This hub carries an optical encoder's glass code disc and a ring magnet on a spindle turning at up to 3,000 rpm. Heights are from the rear face of the spindle's upper bearing.

- Spindle: 7.99 mm in diameter, standing 2.5 mm high, with an M3 thread in its end. The hub must clamp the bearing's inner ring, which may be touched up to 10.4 mm diameter.
- The fixed boss round the bearing is 23 mm across at its top and level with it.
- Code disc: 42 mm outside, 12.3 mm bore, 1 mm thick, underside at 2.5 mm. It is shifted sideways until its tracks run true, then bonded.
- Magnet: 20 mm outside, 12.05 mm bore, 2.5 mm thick, directly on the disc.
- A circuit board lies at 7.9 mm; nothing that turns may touch it, screw heads included.
- Yearly number: 12,000.

All the faces that matter are round about one axis, so the hub is turned. Aluminium 6061-T6 keeps the spinning mass low.

A foot 10 mm across touches only the inner ring. Above it a 22 mm flange, starting at 0.8 mm to clear the fixed boss, gives the glass a broad seat at 2.5 mm. The spigot is 11.96 mm, so the disc can move 0.17 mm each way while it is centred, yet the magnet sits closely.

The 8.02 mm bore is 2.8 mm deep, 0.3 mm more than the spindle stands out. The screw therefore pulls the hub onto the bearing before the spindle's end can stop it.

An M3 cap head is 3 mm high. On top of the 6.2 mm hub it would reach 9.2 mm and hit the board. It is sunk in a 6 mm recess onto a 1.3 mm web and ends at 7.1 mm, 0.8 mm clear.

The model, in OpenSCAD:

```openscad
// Disc hub.

$fn = 96;

SPINDLE_BEARING = [8, 16, 5];
SPINDLE_BEARING_Z = 3;
SPINDLE_COLLAR = 10;
SPINDLE_SPACER = 1.5;
SPINDLE_L = 17;
DISC_HUB_Z = SPINDLE_BEARING_Z + 2 * SPINDLE_BEARING[2] + SPINDLE_SPACER;
DISC_SEAT_D = 22;
DISC_SEAT_Z = 2.5;
DISC_SPIGOT = 12;
DISC_HUB_L = 6.2;
M3_CLEAR = 3.4;

SPINDLE_R = SPINDLE_BEARING[0] / 2 - 0.005;
DISC_HUB_SEAT = SPINDLE_L - DISC_HUB_Z + 0.3;  // the hub stays clear of the spindle's end, so its screw clamps the inner rings
DISC_HUB_HEAD = 6;
DISC_HUB_WEB = 1.3;

web = DISC_HUB_SEAT + DISC_HUB_WEB;

// Half a section through the Z axis, from (radius, z) corners.
module section() {
    polygon([
        // outside
        [SPINDLE_COLLAR / 2, 0],
        [SPINDLE_COLLAR / 2, 0.8],
        [DISC_SEAT_D / 2, 0.8],
        [DISC_SEAT_D / 2, DISC_SEAT_Z],
        [DISC_SPIGOT / 2 - 0.02, DISC_SEAT_Z],
        [DISC_SPIGOT / 2 - 0.02, DISC_HUB_L - 0.3],
        [DISC_SPIGOT / 2 - 0.3, DISC_HUB_L],
        // screw head
        [DISC_HUB_HEAD / 2, DISC_HUB_L],
        [DISC_HUB_HEAD / 2, web],
        [M3_CLEAR / 2, web],
        // bore
        [M3_CLEAR / 2, DISC_HUB_SEAT],
        [SPINDLE_R + 0.015, DISC_HUB_SEAT],
        [SPINDLE_R + 0.015, 0.3],
        [SPINDLE_R + 0.3, 0]
    ]);
}

module hub() {
    rotate_extrude() section();
}

hub();
```
